- Turns a robot's wrist by 90°: an air cylinder pushes this part past a pinion.
- Datum: height of the pinion's axis, with z upward along this part's travel.
- Pinion: module 1.5, 20 teeth, 20° pressure angle, 16 mm wide; its axis is 21.5 mm from this part's axis.
- Guide: a reamed 16 mm bore in aluminium, from z = -37 to 63 mm.
- Cylinder: 40 mm bore at 6 bar. Its rod has an M8 inside thread 14 mm deep, and the rod's end face stands at z = 55.3 when up.
- Travel: 23.6 mm down from there, every few seconds, three shifts.
- 400 a year.

A round rack needs only a reamed bore as its guide, where a square one would need a milled slideway. It is turned from C45, toothed, induction hardened on the teeth and ground to 15.94 mm, which leaves 0.06 mm of play.

The quarter turn uses exactly five tooth pitches of 4.71 mm. Nine gaps are cut, so teeth remain in mesh beyond both ends of the travel. The body runs from z = -7.6 to 55.3 mm, and its lower end stays inside the bore when it is down.

The piston pushes with 754 N at most. If one tooth takes all of it at its tip, the root, 13 mm wide and 3.6 mm thick, sees about 89 MPa.

An M8 stud, 12 mm long, is turned on in one piece and screws into the rod. A 6 mm neck behind its thread lets the shoulder seat squarely on the rod's end.

The model, in FreeCAD:

```python
"""Rack. Round, so that it runs in a reamed bore; its stud screws into the cylinder's rod with thread lock."""

import math

import FreeCAD as App
import Part
from FreeCAD import Vector

MODULE = 1.5
BACKLASH = 0.1
RACK_D, RACK_Z, RACK_GAPS, RACK_STUD, RACK_RELIEF, RACK_PLAY = 16, (-7.6, 55.3), range(-1, 8), 12, 2.5, 0.06
TOOTH_PITCH = math.pi * MODULE


def turned(*corners):
    """Revolves corners (radius, z) about z."""
    points = [Vector(radius, 0, z) for radius, z in corners]
    face = Part.Face(Part.makePolygon(points + points[:1]))
    return face.revolve(Vector(0, 0, 0), Vector(0, 0, 1), 360)


(low, top), r, line = RACK_Z, (RACK_D - RACK_PLAY) / 2, RACK_D / 2 - MODULE
slope, half = math.tan(math.radians(20)), TOOTH_PITCH / 4 + BACKLASH / 2

rack = turned(
    (0, low),
    (r - 0.5, low),
    (r, low + 0.5),
    (r, top),
    (3, top),
    (3, top + RACK_RELIEF),
    (4, top + RACK_RELIEF),
    (4, top + RACK_STUD - 1),
    (3, top + RACK_STUD),
    (0, top + RACK_STUD),
)
for k in RACK_GAPS:
    points = [
        Vector(-r, line + depth, k * TOOTH_PITCH + side * (half + depth * slope))
        for depth, side in ((-1.25 * MODULE, -1), (-1.25 * MODULE, 1), (MODULE, 1), (MODULE, -1))
    ]
    gap = Part.Face(Part.makePolygon(points + points[:1])).extrude(Vector(2 * r, 0, 0))
    rack = rack.cut(gap)

result = rack
Part.show(result)
```
